We need the plate that closes each end of a robot's travel rail and holds the shock absorber there.

Take the beam's front face as z = 0 and the floor as y = 0. The beam is a hollow section, z −300 to 0 and y 100 to 600, and the plate is joined to its end. Above it a sheet cover ends against the plate. The cover's outside runs up the back at z −303 to y 986, forward to z −140, down a slope to z 120 at y 710, and on down to y 650.

The shock absorber has an M45 × 1.5 body and is clamped through the plate by two locknuts, 55 across flats. Its axis runs along the rail at z 100, y 342. A runaway carriage pushes it outward with 24 kN.

The booth is full of paint mist, and fitters handle the edges. 300 a year.

The 24 kN acts 100 mm in front of the beam, so this is a bending problem. I carry the shock absorber on a tab 100 mm high with R10 roots. From its axis to the end of those roots is 80 mm.

In 25 mm plate the section modulus is 100 × 25² / 6 = 10,417 mm³, and the stress is 24,000 × 80 / 10,417 = 184 MPa. S235 of this thickness yields at 225. At 20 mm it would be 288 MPa, so 25 stays.

The rest of the outline follows the beam and the cover and stands 3 to 10 mm proud of them, which leaves a ledge for the weld and hides the cover's cut end. One laser cut makes the outline and the 45.5 mm hole, which clears the thread. Square corners get R1 for the fitters' hands, but that rounds only the corners of the outline. The laser leaves the long edges round both faces sharp enough to cut a hand, so a 0.5 mm chamfer is ground on them after the cut. The hole's edges lie under the locknuts and stay as cut. S235 welds readily to the beam.

CAD program (FreeCAD, mm):

```python
"""End plate, lying flat: x is the brief's z, out from the beam's front face; y is up from the floor; z runs along the rail, through the thickness."""

import FreeCAD as App
import Part
from FreeCAD import Vector

END_T, BUFFER_AT = 25, (100, 342)  # the end plates bear a run into the buffers at full speed
BUFFER_D = 45
CORNER_R = 1  # on the square corners of thick plates
EDGE_BREAK = 0.5  # chamfer on the long edges round both faces, which a hand meets
END_PLATE = ((-310, 90, CORNER_R), (10, 90, CORNER_R), (10, 292, 10), (150, 292, CORNER_R), (150, 392, CORNER_R), (10, 392, 10), (10, 645),
             (124, 645, CORNER_R), (124, 712), (-138, 989), (-310, 989, CORNER_R))  # z, y


def outline(points, thickness):
    """A plate through points (x, y); a third number rounds that corner."""
    corners = [Vector(p[0], p[1], 0) for p in points]
    shape = Part.Face(Part.makePolygon(corners + corners[:1])).extrude(Vector(0, 0, thickness))
    for radius in sorted({p[2] for p in points if len(p) > 2}):
        middles = [Vector(p[0], p[1], thickness / 2) for p in points if p[2:] == (radius,)]
        edges = [e for e in shape.Edges if any(e.CenterOfMass.isEqual(m, 0.001) for m in middles)]
        shape = shape.makeFillet(radius, edges)
    return shape


plate = outline(END_PLATE, END_T)
rims = [e for e in plate.Edges if abs(e.CenterOfMass.z - END_T / 2) > END_T / 4]
plate = plate.makeChamfer(EDGE_BREAK, rims)  # before the hole, whose edges lie under the locknuts

hole = Part.makeCylinder((BUFFER_D + 0.5) / 2, END_T + 2, Vector(*BUFFER_AT, -1))
result = plate.cut(hole)
Part.show(result)
```
